- Top plate from which a guide frame hangs under a transporter's bridge. The frame steers the lifting beam.
- Datum: midway between the frame's two posts. These are 90 mm square tubes, 185 mm each way along the line, welded below.
- Above: a 10 mm sole plate, 250 mm across the line (150 mm inward of the datum, 100 mm outward) and 830 mm along it. Its six 17.5 mm holes lie in rows 85 mm inward and 72 mm outward, at −265, 0 and 265 mm along the line.
- M16 × 30 bolts come from above with 3 mm washers. A 2 mm shim lies along each row to plumb the frame. No nuts may sit below, over the tanks.
- A rubber buffer with an M10 stud sits at the datum, facing down; the rising beam can hit it with 9 kN.
- The frame weighs about 130 kg, and a beam landing on its foot adds 5.3 kN.
- Acid mist; 40 a year.

With no nuts allowed below, the plate itself must hold the threads. A 30 mm bolt loses 3 mm in the washer, 10 mm in the sole and 2 mm in the shim, so 15 mm is left. A 16 mm plate takes all of it, and no bolt end stands out below.

Hanging weight and a hard landing make 1.3 + 5.3 = 6.6 kN, or 1.1 kN for each of the six bolts, which is little for M16.

I saw S235 flat, 215 mm wide, to 590 mm. That leaves 28 to 30 mm from every bolt to the nearest edge. Both rows lie outside the 90 mm posts, so taps and bolts stay clear of the tubes and their welds. The buffer's M10 hole is tapped at the datum, 7.5 mm off the plate's own middle because the rows are unequal. The sawn edges are broken, and the plate is painted after welding.

CAD program (CadQuery, mm):

```python
"""Guide head.

The origin is the middle of its upper face, with x outward, y along the line and z up; the brief's datum lies at x = 7.5.
PANEL_X (the plate's outer edge), GUIDE_X, HEAD_X and HEAD_BOLT_XS count from the bridge's middle.
"""

import cadquery as cq

PANEL_X = 1740
GUIDE_X = 1640
HEAD_W, HEAD_LENGTH, HEAD_THICK = 215, 590, 16
HEAD_X = PANEL_X - HEAD_W / 2
HEAD_BOLT_XS, HEAD_BOLT_YS = (1555, 1712), (-265, 0, 265)
HEAD_BOLTS = [(x, y) for x in HEAD_BOLT_XS for y in HEAD_BOLT_YS]

result = (
    cq.Workplane("XY")
    .rect(HEAD_W, HEAD_LENGTH)
    .extrude(-HEAD_THICK)
    .pushPoints([(x - HEAD_X, y) for x, y in HEAD_BOLTS])
    .circle(16 / 2)
    .cutThruAll()
    .pushPoints([(GUIDE_X - HEAD_X, 0)])
    .circle(10 / 2)
    .cutThruAll()
)
```
